On a robot's vacuum gripper, each suction cup or sheet sensor hangs from an upright M16 stem that has to be held beside a 40 × 40 mm aluminium profile, and moved along it when the job changes. The profile's 8 mm slot runs level along its side face and takes M8 slot nuts. The stem's axis stands 25 mm out from that face, with a 24 mm hexagon lock nut on the stem. A cup pulls with up to 290 N along the stem, and the holder must not turn on the profile. All of it counts toward the payload. At fourteen a gripper, 4,200 are needed a year.

At 4,200 a year a cheap blank matters, so the bracket is sawn from 6061 flat bar, then milled, drilled and tapped. It is 58 mm long, 40 wide with its tongue, 38 without, and 20 high.

The stem screws into an M16 thread through the full 20 mm, which sets its height and leaves 5 mm of wall on the outer side. One M8 screw, 28 mm along from the stem, clamps the bracket to a slot nut. Its head is sunk 9 mm.

With a single screw, 290 N at 28 mm would turn the bracket with 8 N m. A tongue 7.8 mm wide and 2 high therefore runs along the back and sits in the 8 mm slot. Over its 58 mm length it takes that twist with roughly 140 N at its ends. To move a cup, the user loosens one screw and slides the bracket.

The model, in CadQuery:

```python
"""Cup bracket. y = 0 lies on the profile, and a tongue in its slot keeps the bracket from turning; the stem stands at x = 0."""

import cadquery as cq

CLEAR = {4: 4.5, 5: 5.5, 6: 6.6, 8: 9, 10: 11, 12: 13.5, 14: 15.5, 16: 17.5, 20: 22}
SINK = {4: 8, 5: 10, 6: 11, 8: 15, 10: 18, 12: 20, 14: 24, 16: 26, 20: 33}  # counterbore for an ISO 4762 cap screw's head
BRACKET = (58, 38, 20)
TONGUE = (7.8, 2)
STEM_OFFSET = 25
BRACKET_SCREW = 28
STEM = 16

(length, width, height), middle = BRACKET, BRACKET_SCREW / 2 - 1

bracket = cq.Workplane("XY").box(length, width, height).translate((middle, width / 2, 0))
tongue = cq.Workplane("XY").box(length, TONGUE[1], TONGUE[0]).translate((middle, -TONGUE[1] / 2, 0))

result = (
    bracket.union(tongue)
    # stem thread
    .faces(">Z").workplane(origin=(0, STEM_OFFSET, height / 2))
    .hole(STEM)
    # screw hole
    .faces(">Y").workplane(origin=(BRACKET_SCREW, width, 0))
    .cboreHole(CLEAR[8], SINK[8], 9)
)
```
